Please design the cover over the brake end of a servo motor. Zero is the motor's rear plate, 128 mm square, with four M5 threads on a 114 mm square.

Inside it must clear a brake 84 mm across that reaches 38 mm with its screw heads, and a loop of cable round it out to 55 mm from the axis. Four nuts on 10 mm washers stand on a 92 mm square; their rods reach 9.5 mm.

A 5 mm cable comes straight down from above, 52.5 mm to the left of the axis as seen from behind the motor, and 31 mm behind the plate, in a rubber sleeve for a 7 mm hole. A clip with one M3 screw anchors it about 20 mm below the entry.

A 1.5 mm rubber gasket seals the joint to IP54. The cover must be earthed through the joint. It carries no load but knocks. 2,000 a year.

The plate's screws sit in its corners and the brake is round, so the cover is an octagon on a square foot. The cut corners leave the 5.6 mm high foot free for the four screw heads, and still pass outside the nuts' washers.

It is a deep shell with bosses inside, all drawn one way, which suits die casting in A380: side walls 3.4 mm, end wall 2.8 mm, draft 1.2 degrees outside and 1.6 inside. At 45.2 mm high it leaves over 5 mm behind the brake's screws.

Pads 1.15 mm high under the screws stop the gasket at 23% squeeze. They are left bare, so they also carry the earth.

The cable's hole meets a corner face at 45 degrees, where a drill would wander. It starts from an 8 mm spot face instead, and a boss inside keeps 2 mm of wall round it. A second boss takes the clip's screw.

The model, in CadQuery:

```python
"""Rear cover. Z = 0 is the foot's joint face, 1.15 mm behind the motor's plate, which the pads touch at z = -1.15; Z points away from the motor, Y up."""

import math
import cadquery as cq

PITCH = {3: 0.5, 4: 0.7, 5: 0.8, 6: 1, 10: 1, 12: 1, 16: 1.5, 25: 1.5}
CLEAR = {3: 3.4, 4: 4.5, 5: 5.5, 6: 6.6}
REAR_HALF = 64
REAR_CORNER = 6
M3_THREAD = 7
M3_DRILLED = 8
GASKET_GAP = 1.15
COVER_PAD_D = 9.5
COVER_L, COVER_FOOT, COVER_CORNER, COVER_WALL, COVER_SCREW_SPAN, COVER_DRAFT = 45.2, 5.6, 42, 3.4, 114, 1.2
CABLE_D, BUSH_D, BUSH_L, COVER_HOLE_Z, COVER_HOLE_OFF = 5, 7, 11, 30, 52.5
BUSH_SPOT_D, BUSH_SPOT_DEEP = 8, 4  # the spot face on which the cable hole's drill starts
BUSH_BOSS_WALL = 2
COVER_CORE_DRAFT = 1.6
COVER_END_T, P_CLIP_T, P_CLIP_REACH, P_CLIP_Y = 2.8, 1, 8, 32  # the clip that anchors the cable in the cover


def tan(degrees):
    return math.tan(math.radians(degrees))


def square_of(span):
    return [(a * span / 2, b * span / 2) for a, b in ((1, 1), (-1, 1), (-1, -1), (1, -1))]


def tapped_hole(size, thread, drilled):
    """A blind tapped hole going down from z = 0."""
    r, core = size / 2, (size - PITCH[size]) / 2
    return (
        cq.Workplane("XZ")
        .polyline([(0, 0), (r, 0), (r, -thread), (core, -thread), (core, -drilled), (0, -drilled - core * tan(20))])
        .close()
        .revolve(360, (0, 0), (0, 1))
    )


COVER_SCREWS = square_of(COVER_SCREW_SPAN)


def octagon(inset, radius):
    half, short = REAR_HALF - inset, COVER_CORNER - inset * tan(22.5)
    points = [(a * u - b * v, b * u + a * v) for a, b in ((1, 0), (0, 1), (-1, 0), (0, -1)) for u, v in ((half, short), (short, half))]
    return cq.Sketch().polygon([*points, points[0]]).vertices().fillet(radius)


COVER_HOLE = cq.Plane(origin=(-COVER_HOLE_OFF, COVER_HOLE_OFF, COVER_HOLE_Z), xDir=(1, 0, 0), normal=(0, 1, 0))  # straight down through the upper cut corner on the -X side
P_CLIP_SCREW, P_CLIP_SEAT = (P_CLIP_REACH - COVER_HOLE_OFF, P_CLIP_Y), COVER_HOLE_Z + CABLE_D / 2 + P_CLIP_T


def pad(d, height=GASKET_GAP):
    return cq.Solid.makeCone(d / 2 - 0.1, d / 2, height, cq.Vector(0, 0, -height))


def bush_boss(z, radius=1.5):
    """The section at z of the boss behind the cable hole; it runs on to the end wall, so that the core draws."""
    grow = (z - COVER_HOLE_Z) * tan(COVER_CORE_DRAFT)
    x, y = BUSH_SPOT_D / 2 + BUSH_BOSS_WALL + grow - COVER_HOLE_OFF, COVER_HOLE_OFF - BUSH_SPOT_DEEP - BUSH_BOSS_WALL - grow
    mid_wall = 2 * COVER_HOLE_OFF - COVER_WALL / math.sqrt(2)
    return (
        cq.Workplane("XY", origin=(0, 0, z))
        .moveTo(y - mid_wall, y)
        .lineTo(x - radius, y)
        .tangentArcPoint((x, y + radius), relative=False)
        .lineTo(x, x + mid_wall)
        .close()
        .val()
    )


def rear_cover_casting():
    shell = (
        cq.Workplane("XY")
        .placeSketch(octagon(0, 3))
        .extrude(COVER_L, taper=COVER_DRAFT)
        .faces(">Z")
        .edges()
        .fillet(1.5)
    )
    foot = (
        cq.Workplane("XY")
        .placeSketch(cq.Sketch().rect(2 * REAR_HALF, 2 * REAR_HALF).vertices().fillet(REAR_CORNER))
        .extrude(COVER_FOOT, taper=COVER_DRAFT)
    )
    pads = cq.Workplane("XY").pushPoints(COVER_SCREWS).eachpoint(lambda loc: pad(COVER_PAD_D).moved(loc))
    room = (
        cq.Workplane("XY")
        .placeSketch(octagon(COVER_WALL, 3))
        .extrude(COVER_L - COVER_END_T, taper=COVER_CORE_DRAFT)
        .faces(">Z")
        .edges()
        .fillet(1.5)
    )
    boss = cq.Solid.makeLoft(
        [bush_boss(z) for z in (COVER_HOLE_Z - BUSH_SPOT_D / 2 - BUSH_BOSS_WALL, COVER_L - COVER_END_T + 0.5)], True
    )
    clip_post = cq.Solid.makeCone(3.2, 3.7, COVER_L - COVER_END_T - P_CLIP_SEAT, cq.Vector(*P_CLIP_SCREW, P_CLIP_SEAT))
    return (
        shell.union(foot)
        .union(pads)
        .cut(room)
        .union(cq.Workplane(obj=boss))
        .union(cq.Workplane(obj=clip_post))
    )


screw_holes = (
    cq.Workplane("XY", origin=(0, 0, -2 * GASKET_GAP))
    .pushPoints(COVER_SCREWS)
    .circle(CLEAR[5] / 2)
    .extrude(COVER_L)
)
bush_hole = cq.Workplane(COVER_HOLE).circle(BUSH_D / 2).extrude(BUSH_L, both=True)
bush_spot = cq.Workplane(COVER_HOLE).workplane(offset=-BUSH_SPOT_DEEP).circle(BUSH_SPOT_D / 2).extrude(BUSH_L)
clip_hole = (
    tapped_hole(3, M3_THREAD, M3_DRILLED)
    .rotate((0, 0, 0), (1, 0, 0), 180)
    .translate((*P_CLIP_SCREW, P_CLIP_SEAT))
)

result = rear_cover_casting().cut(screw_holes).cut(bush_hole).cut(bush_spot).cut(clip_hole)
```
